- Output half of a reducer's carrier; another half joins it beyond two orbiting discs.
- Datum: main axis, and the joint face, z = 0, upward.
- Discs: z 1 to 23, orbit radius 1.5, with 36 mm bores round three cranks at 42 mm radius.
- Main bearing: bore 140, z 23 to 38. Lip seal on 160 mm, z 38.5 to 46.5.
- On each crank axis: bearing cup 40 mm, z 26.25 to 37.25, and a gear 57.75 across, z 42.5 to 49.5. Cup play is output backlash.
- Central pinion: 33.25 across.
- Link at z = 59, bore 160. From lines midway between cranks: M8 on a 140 circle at ±9 and ±21 degrees, M10 on a 108 circle at ±10, one 6 mm dowel at radius 42.
- Shock torque 3,920 N m, half from the other half; tilting 2,156 N m; thrust 7,840 N; 21 kN per cup.
- 6,000 a year.

The load path is shortest if the posts that reach past the discs are one piece with the output face. C45 is forged with posts and gear pockets roughly in place, then turned, milled and tapped.

Each post is a rounded sector from 30 to 61 mm radius, 44 degrees wide. It fills the land between two cranks but leaves the discs room for a window and a web beside each 36 mm bore. Its end takes two M10 threads at 52 mm radius and a taper pin at 38.

The pockets are 69 mm across, which clears the gears by 5.6 mm all round and leaves 3.5 mm of rim. The cup seats are 39.98 mm, a light press, because any play is backlash. A circlip groove backs each cup. Cup seats, bearing seat and seal land are finished with the other half pinned on, so the two halves share their axes.

CAD program (CadQuery, mm):

```python
"""Output shaft. The output face with its gear pockets, and the three posts that reach through the discs.

The joint face is at z = 25 here, so every height is 25 more than in the brief.
"""

import math
import cadquery as cq

CRANKS, CRANK_R = 3, 42
MID_Z, STAGE_W = 37, 11  # the plane between the discs; the width of one eccentric
BAND_LO, BAND_HI = MID_Z - STAGE_W, MID_Z + STAGE_W
CENTRE_D = 36
EDGE, LEAD_IN, MOUTH = 0.5, 1, 0.2  # chamfers: edges, bearing seats, holes
RELIEF_W = 2
RELIEF_DEPTH = 0.2
POINT, REAM = 118, 0.2  # a drill's point, and what a reamer takes after it
MAIN_TIGHT = 0.04
CUP_TIGHT = 0.02
DOWEL_TIGHT = 0.01  # a taper pin is driven 0.5 past its first touch
MAIN_BORE = 140
MAIN_W = 15
TAPER_D = 40
TAPER_W = 13.25
INNER_SEAT_D = MAIN_BORE + MAIN_TIGHT
CUP_SEAT_D = TAPER_D - CUP_TIGHT
OUTPUT_D, OUTPUT_Z = 160, 84  # h7 pilot for the driven link
SHOULDER_Z = BAND_HI + MAIN_W
DISC_GAP = 1
SHAFT_LO, POST_Z = BAND_HI + DISC_GAP, BAND_LO - DISC_GAP
POCKET_D, RECESS_D, FLOOR_Z, POCKET_EDGE = 69, 52, 66.5, 0.3
LANDS = [(k + 0.5) * 360 / CRANKS for k in range(CRANKS)]
OUTER_CIRCLE, OUTER_ANGLES, OUTER_THREAD = 140, (-21, -9, 9, 21), 8
INNER_CIRCLE, INNER_ANGLES, INNER_THREAD = 108, (-10, 10), 10
OUTER_DEPTHS, INNER_DEPTHS = (13, 16.5), (18, 22.5)  # thread, drill
LOCATOR_R, LOCATOR_D = 42, 6
LOCATOR_DEPTHS = (8, 10)  # reamed, drilled
TAP_DRILL = {5: 4.2, 8: 6.8, 10: 8.5}
POST_IN, POST_OUT, POST_HALF, POST_CORNER = 30, 61, 22, 6
SCREW_R = 52
SCREW_ANGLES = (-11, 11)
SCREW_D = 10
SCREW_DEPTHS = (19, 23.5)  # thread, drill
DOWEL_R, DOWEL_D, DOWEL_L, DOWEL_Z, DOWEL_TAPER = 38, 8, 30, 8, 1 / 50  # ISO 8736
DOWEL_DRILL = 7.8
DOWEL_DEPTHS = (15, 18)
WASHER_T = 1
CONE_Z = STAGE_W + WASHER_T  # from here on, heights on the crankshaft count from the plane between its eccentrics
CUP_Z = CONE_Z + TAPER_W
RING_T, RING_GROOVE_D, RING_GROOVE_W = 1.75, 42.5, 1.85  # DIN 472, 40
UPPER_RING_Z = MID_Z + CUP_Z
UPPER_GROOVE_Z = UPPER_RING_Z + RING_T - RING_GROOVE_W


def polar(r, degrees):
    return r * math.cos(math.radians(degrees)), r * math.sin(math.radians(degrees))


def on_lands(r, angles=(0,)):
    """Places at the radius r on each of the three lands between the cranks."""
    return [polar(r, land + a) for land in LANDS for a in angles]


CRANK_AT = [polar(CRANK_R, k * 360 / CRANKS) for k in range(CRANKS)]
LOCATOR_AT = polar(LOCATOR_R, LANDS[-1])


def chamfered(corners):
    """The outline through corners (r, z); a third number chamfers that corner."""
    points = []
    for k, (r, z, *size) in enumerate(corners):
        ends = (corners[k - 1], corners[(k + 1) % len(corners)])
        points += [tuple(v + (w - v) * size[0] / math.dist((r, z), end[:2]) for v, w in zip((r, z), end)) for end in ends] if size else [(r, z)]
    return points


def section(corners):
    """Half the section of a turned shape, to revolve about z."""
    return cq.Workplane("XZ").polyline(chamfered(corners)).close()


def groove(seat_d, root_d, z, width):
    """The section of a groove that runs from z up, in a shaft or in a bore."""
    mouth = seat_d / 2 + math.copysign(EDGE, seat_d - root_d)
    return section([(root_d / 2, z), (mouth, z), (mouth, z + width), (root_d / 2, z + width)])


def blind_hole(d, drill, depths):
    """A tapped or reamed hole that goes down from z = 0, with its countersink and drill point."""
    tip = depths[1] + drill / 2 / math.tan(math.radians(POINT / 2))
    return section([(0, 0), (d / 2 + MOUTH, 0), (d / 2, -MOUTH), (d / 2, -depths[0]), (drill / 2, -depths[0]), (drill / 2, -depths[1]), (0, -tip)]).revolve()


def dowel_radius(z):
    """Of a taper pin's hole, at the height z."""
    return (DOWEL_D - DOWEL_TIGHT + (DOWEL_Z + DOWEL_L - z) * DOWEL_TAPER) / 2


def copies(tool, places, z=0):
    """The tool at each of the places (x, y), raised by z."""
    return (
        cq.Workplane("XY", origin=(0, 0, z))
        .pushPoints(places)
        .eachpoint(lambda loc: tool.val().moved(loc), True)
    )


SHAFT_SECTION = [
    (CENTRE_D / 2, SHAFT_LO, EDGE), (INNER_SEAT_D / 2, SHAFT_LO, LEAD_IN), (INNER_SEAT_D / 2, SHOULDER_Z),
    (OUTPUT_D / 2, SHOULDER_Z, EDGE), (OUTPUT_D / 2, OUTPUT_Z, LEAD_IN),
    (RECESS_D / 2, OUTPUT_Z, POCKET_EDGE), (RECESS_D / 2, FLOOR_Z), (CENTRE_D / 2, FLOOR_Z)]


def cup_bore(low, high, groove_z):
    """The seat of a tapered bearing's cup, M6, with its circlip groove and a lead-in at both ends."""
    r = CUP_SEAT_D / 2
    bore = section([(0, low), (r + EDGE, low), (r, low + EDGE), (r, high - EDGE), (r + EDGE, high), (0, high)]).revolve()
    return bore.union(groove(CUP_SEAT_D, RING_GROOVE_D, groove_z, RING_GROOVE_W).revolve())


shaft = section(SHAFT_SECTION).revolve()
shaft = shaft.cut(groove(MAIN_BORE, MAIN_BORE - 2 * RELIEF_DEPTH, SHOULDER_Z - RELIEF_W, RELIEF_W).revolve())

# the three posts, rounded sectors
post = (
    cq.Workplane("XY", origin=(0, 0, POST_Z))
    .moveTo(*polar(POST_IN, -POST_HALF))
    .lineTo(*polar(POST_OUT, -POST_HALF))
    .threePointArc((POST_OUT, 0), polar(POST_OUT, POST_HALF))
    .lineTo(*polar(POST_IN, POST_HALF))
    .threePointArc((POST_IN, 0), polar(POST_IN, -POST_HALF))
    .close()
    .extrude(SHAFT_LO - POST_Z)
    .edges("|Z")
    .fillet(POST_CORNER)
)
for land in LANDS:
    shaft = shaft.union(post.rotate((0, 0, 0), (0, 0, 1), land))

pocket = section([
    (0, FLOOR_Z), (POCKET_D / 2, FLOOR_Z), (POCKET_D / 2, OUTPUT_Z - POCKET_EDGE),
    (POCKET_D / 2 + POCKET_EDGE, OUTPUT_Z), (0, OUTPUT_Z)]).revolve()
shaft = shaft.cut(copies(pocket, CRANK_AT))
seat = cup_bore(SHAFT_LO, FLOOR_Z, UPPER_GROOVE_Z)
shaft = shaft.cut(copies(seat, CRANK_AT))

for places, hole in ((on_lands(OUTER_CIRCLE / 2, OUTER_ANGLES), blind_hole(OUTER_THREAD, TAP_DRILL[OUTER_THREAD], OUTER_DEPTHS)),
                     (on_lands(INNER_CIRCLE / 2, INNER_ANGLES), blind_hole(INNER_THREAD, TAP_DRILL[INNER_THREAD], INNER_DEPTHS)),
                     ([LOCATOR_AT], blind_hole(LOCATOR_D, LOCATOR_D - REAM, LOCATOR_DEPTHS))):
    shaft = shaft.cut(copies(hole, places, OUTPUT_Z))

screw_hole = blind_hole(SCREW_D, TAP_DRILL[SCREW_D], SCREW_DEPTHS).rotate((0, 0, 0), (1, 0, 0), 180)
shaft = shaft.cut(copies(screw_hole, on_lands(SCREW_R, SCREW_ANGLES), POST_Z))

taper_end, drill_end = (POST_Z + depth for depth in DOWEL_DEPTHS)
dowel_hole = section([(0, POST_Z), (dowel_radius(POST_Z), POST_Z), (dowel_radius(taper_end), taper_end), (DOWEL_DRILL / 2, taper_end), (DOWEL_DRILL / 2, drill_end),
                      (0, drill_end + DOWEL_DRILL / 2 / math.tan(math.radians(POINT / 2)))]).revolve()
shaft = shaft.cut(copies(dowel_hole, on_lands(DOWEL_R)))

result = shaft
```
